A base jaw carries one finger of a robot gripper and slides 4 mm either way; 800 are needed a year. At mid-travel, from the gripper's axis and the body's lower face: the body's hard-anodised slot is 15.4 mm wide, 19 mm high and ends 56 mm out, with grooves each side at heights 5.5, 10 and 14.5, 2.9 mm wide and 3.25 deep with 15° flanks; a hardened T-lug, 9.5 mm wide and 3.4 thick on a 4 mm neck, drives the jaw along a ramp 29.7° from the axis, inner face 16.1 mm out at height 0 and top at height 16.9; its wedge is held 14 mm lower, with the lug's top at 2.9, while the jaw enters from outside. The finger seats 1.9 mm below the body on M5 screws and 7 mm sleeves 33 and 50.5 mm out, a 1.5 mm plate below reaches 23.5 mm, and the fingertip, 86 mm lower, brings 600 N outward and 1,500 N down, the lug 2.8 kN.

Wear on the ribs and at the lug calls for case-hardened 16MnCr5, milled from bar. The rib flanks are ground after hardening and matched to the slot, with about 0.005 mm of play each over its coat. Three ribs a side share the finger's couple on 13 mm of flank. Relief grooves between the ribs let the wheel reach the inner flanks.

No wheel reaches into the T-slot, so it is broached before hardening. Its lips are 3.5 mm thick and hang on 2.6 mm walls, with a 1 mm radius where they join, because the lug pulls there. Below 4.2 mm the lips are cut away. This gate lets the jaw slide in over a lug held 14 mm low, with its top at 2.9 mm; the lug then rises behind the lips and draws the jaw inward.

The underside is stepped up inside 28 mm from the axis. Fully closed, the step still stands 0.5 mm clear of the plate. Chamfers on the ribs' inner ends lead them into the grooves.

CAD program (FreeCAD, mm):

```python
"""Base jaw."""

import math

import FreeCAD as App
import Part
from FreeCAD import Vector

JAW_STROKE = 8
PISTON_STROKE = 14
RAMP = math.degrees(math.atan2(JAW_STROKE, PISTON_STROKE))
EDGE = 0.3
JAW_W, JAW_OVER_RIBS = 15, 21.5
GUIDE_DEPTH = 19
RIBS, RIB_FIRST, RIB_PITCH = 3, 5.5, 4.5
RIB_FLANK = 15
RIB_ROOT, RIB_GAP = 3, 2.35  # slimmer ribs, and a relief groove between them, let the wheel grind the inner flanks
RIB_HEIGHTS = [RIB_FIRST + k * RIB_PITCH for k in range(RIBS)]
GAP_HEIGHTS = [z + RIB_PITCH / 2 for z in RIB_HEIGHTS[:-1]]
RELIEF = 0.2  # between faces that pass without bearing
FLANK_PLAY = 0.018  # each jaw is matched to its guide, and keeps 0.005 a flank over the hard coat
RIB_LEAD = 0.4  # chamfer round the ribs' inner ends
HOOK_X = 12  # where the jaw's slanted inner face meets the height of the body's lower face; the centre plate covers the T-slot but for 0.7 mm with the jaws fully open
LIP_T = 3.5
LUG_T = 3.5
LUG_W, NECK_W, LUG_SIDE_PLAY = 9.5, 4, 0.15
SLOT_W, SLOT_NECK_W = LUG_W + 2 * LUG_SIDE_PLAY, NECK_W + 2 * LUG_SIDE_PLAY
LIP_ROOT_R, HOOK_R = 1, 0.5  # radius where a lip hangs on the jaw's wall, and in the hook's other inside corners
LIP_EDGE = 0.35
LIP_START, GATE_R = 4.2, 1.5  # below this height the lips are cut away: a gate that lets the jaw slide onto its lug
PLATE_GAP = 0.4  # the wedge and the fingers pass the centre plate by so much
PLATE_T = 1.5
JAW_END, JAW_EDGE = 55.5, 0.5
JAW_NOSE, PAD_X = 13.7, 28
JAW_BACK = GUIDE_DEPTH - RELIEF
SEAT_Z = -PLATE_T - PLATE_GAP
FINGER_SCREW_X = (33, 50.5)
FINGER_SCREW, FINGER_SCREW_L, FINGER_GRIP = 5, 16, 7
SLEEVE_D = 7
SLEEVE_SEAT_H = 2
PITCH = {2.5: 0.45, 3: 0.5, 5: 0.8, 8: 1.25}
POINT = math.tan(math.radians(31))  # a drill's point, in radii
SLANT = App.Placement(Vector(HOOK_X, 0, 0), App.Rotation(Vector(0, 1, 0), RAMP))  # the jaw's inner face; X runs outward from it, Z up the ramp
FAR = 150


def core(d):
    """The tap drill for a coarse thread."""
    return round(d - PITCH[d] + 0.02, 1) if d > 3 else d - PITCH[d]


def thread_depths(d, engaged):
    """Depth of the thread, and of its core hole, for a screw that goes in so far."""
    thread = round(engaged + 1.5 * PITCH[d] + 0.1, 1)
    return thread, round(thread + 1.5 * PITCH[d] + 0.2, 1)


def drilled(d, depth):
    """A blind hole with the drill's point, up from z = 0."""
    point = Part.makeCone(d / 2, 0, POINT * d / 2, Vector(0, 0, depth))
    return Part.makeCylinder(d / 2, depth).fuse(point)


def tapped(d, thread, depth):
    """A blind tapped hole, up from z = 0."""
    return drilled(core(d), depth).fuse(Part.makeCylinder(d / 2, thread))


def rib_half(w, play=0.0):
    """Half a rib's thickness, w from the jaw's middle."""
    return RIB_ROOT / 2 - (w - JAW_W / 2) * math.tan(math.radians(RIB_FLANK)) - play


def guide_section(low, high, relief=0.0, play=0.0):
    """Corners (across, height) of a jaw's section, or of its guide slot."""
    root, tip = JAW_W / 2 + relief, JAW_OVER_RIBS / 2 + relief
    side = [(root, low)]
    for z in RIB_HEIGHTS:
        side += [(w, z + way * rib_half(w, play)) for w, way in ((root, -1), (tip, -1), (tip, 1), (root, 1))]
    side.append((root, high))
    return side + [(-w, z) for w, z in reversed(side)]


def up_ramp(z, across):
    """How far up the ramp a point of that height lies, so far out from the jaw's slanted face."""
    return (z + across * math.sin(math.radians(RAMP))) / math.cos(math.radians(RAMP))


FINGER_THREAD = thread_depths(FINGER_SCREW, FINGER_SCREW_L - FINGER_GRIP)


def t_slot():
    """The jaw's T-slot: X outward from its slanted face, Y across the jaw."""
    neck, wall, floor = SLOT_NECK_W / 2, SLOT_W / 2, LIP_T + LUG_T
    side = [(neck, -1), (neck, LIP_T - LIP_EDGE), (neck + LIP_EDGE, LIP_T), (wall, LIP_T), (wall, floor)]
    corners = side + [(-w, n) for w, n in reversed(side)]
    points = [Vector(n, w, -JAW_END) for w, n in corners]
    slot = Part.Face(Part.makePolygon(points + points[:1])).extrude(Vector(0, 0, 2 * JAW_END))
    for across, r in ((LIP_T, LIP_ROOT_R), (floor, HOOK_R)):
        edges = [e for e in slot.Edges
                 if abs(e.CenterOfMass.x - across) < 1e-4 and abs(abs(e.CenterOfMass.y) - wall) < 1e-4]
        slot = slot.makeFillet(r, edges)
    return slot


points = [Vector(0, w, z) for w, z in guide_section(SEAT_Z, JAW_BACK, 0, FLANK_PLAY)]
jaw = Part.Face(Part.makePolygon(points + points[:1])).extrude(Vector(JAW_END, 0, 0))
end_edges = [e for e in jaw.Edges
             if abs(e.CenterOfMass.x - JAW_END) < 1e-4 and abs(e.CenterOfMass.z - JAW_BACK) < 1e-4]
jaw = jaw.makeChamfer(JAW_EDGE, end_edges)

# Slanted inner face; its chamfer leads the ribs into the guide, and keeps their ends from scraping it
inside = Part.makeBox(FAR, FAR, FAR, Vector(-FAR, -FAR / 2, -FAR / 2))
jaw = jaw.cut(inside.transformed(SLANT.toMatrix()))
to_slant = SLANT.inverse()
inner_face = min(jaw.Faces, key=lambda f: to_slant.multVec(f.CenterOfMass).x)
jaw = jaw.makeChamfer(RIB_LEAD, inner_face.Edges)

# Relief grooves at the roots of the ground flanks
for y in (JAW_W / 2, -JAW_W * 3 / 2):
    for z in GAP_HEIGHTS:
        jaw = jaw.cut(Part.makeBox(FAR, JAW_W, RIB_GAP, Vector(-FAR / 2, y, z - RIB_GAP / 2)))
jaw = jaw.removeSplitter()

# The inner end is blunt, and its underside is stepped up to pass the centre plate
jaw = jaw.cut(Part.makeBox(FAR, FAR, FAR, Vector(JAW_NOSE - FAR, -FAR / 2, -FAR / 2)))
jaw = jaw.cut(Part.makeBox(PAD_X, JAW_OVER_RIBS, PLATE_T * 2, Vector(0, -JAW_OVER_RIBS / 2, RELIEF - PLATE_T * 2)))

# T-slot for the wedge's lug, and the gate at its lower end
jaw = jaw.cut(t_slot().transformed(SLANT.toMatrix())).removeSplitter()
gate_depth = LIP_T + LIP_ROOT_R
gate = Part.makeBox(gate_depth, SLOT_W, JAW_OVER_RIBS,
                    Vector(0, -SLOT_W / 2, up_ramp(LIP_START, LIP_T) - JAW_OVER_RIBS))
gate = gate.makeFillet(GATE_R, [e for e in gate.Edges if abs(e.Length - gate_depth) < 1e-4])
jaw = jaw.cut(gate.transformed(SLANT.toMatrix())).removeSplitter()

for x in FINGER_SCREW_X:
    seat = Vector(x, 0, SEAT_Z)
    jaw = jaw.cut(Part.makeCylinder(SLEEVE_D / 2, SLEEVE_SEAT_H, seat))
    jaw = jaw.cut(Part.makeCone(SLEEVE_D / 2 + EDGE, SLEEVE_D / 2, EDGE, seat))
    jaw = jaw.cut(tapped(FINGER_SCREW, *FINGER_THREAD).translated(seat))

result = jaw.removeSplitter()
Part.show(result)
```
